Inside a welding robot's wrist, a 10 mm gear shaft runs in two angular contact bearings, back to back, whose outer rings rest on both sides of a 4.5 mm wide shoulder with a 19 mm bore. The inner rings must be held apart so that an end screw, pulling with about 3 kN, leaves the pair lightly preloaded and the overhung gears free of play. Each of the 400 wrists a year has its own shoulder width within machining tolerance, and the room is greased.

The preload is the difference between two lengths, the housing's shoulder and the distance between the inner rings, so thousandths of a millimetre matter: a light preload of 50 N takes up only about 0.005 mm. Turning alone does not hold that. I turn a ring of 42CrMo4 to 4.8 mm and grind 0.15 off each face, down to 4.5 mm or whatever the measured shoulder asks, together with the offset between the inner and outer ring faces of each bearing, measured with its inner ring pressed on the shaft. The 0.01 mm of interference there swells the raceway and takes up about 0.007 mm in each bearing, more than the whole preload does. Grinding both faces also makes them parallel, so the rings are not tilted.

The 10.2 mm bore slides over the shaft. The 13.5 mm outside bears on the inner rings only and stays 2.75 mm clear of the shoulder's bore.

At 3 kN the end faces carry about 60 MPa, and the ring shortens by about 0.001 mm. That adds a fifth to the 0.005 mm that was ground in, and about a third to the preload, so I leave the ring 0.001 mm longer.

CAD program (CadQuery, mm):

```python
"""Cross spacer."""

import cadquery as cq

FACE_STOCK = 0.15  # what is ground off each face of this ring
CROSS_SPACER_FACES = (FACE_STOCK, FACE_STOCK + 4.5)

outside = 13.5
inside = 10.2
edge = 0.3  # lead-in on each edge, as turned; grinding takes FACE_STOCK off it

start, end = CROSS_SPACER_FACES

result = (
    cq.Workplane("XY", origin=(0, 0, start))
    .circle(outside / 2)
    .circle(inside / 2)
    .extrude(end - start)
    .edges("%CIRCLE")
    .chamfer(edge - FACE_STOCK)
)
```
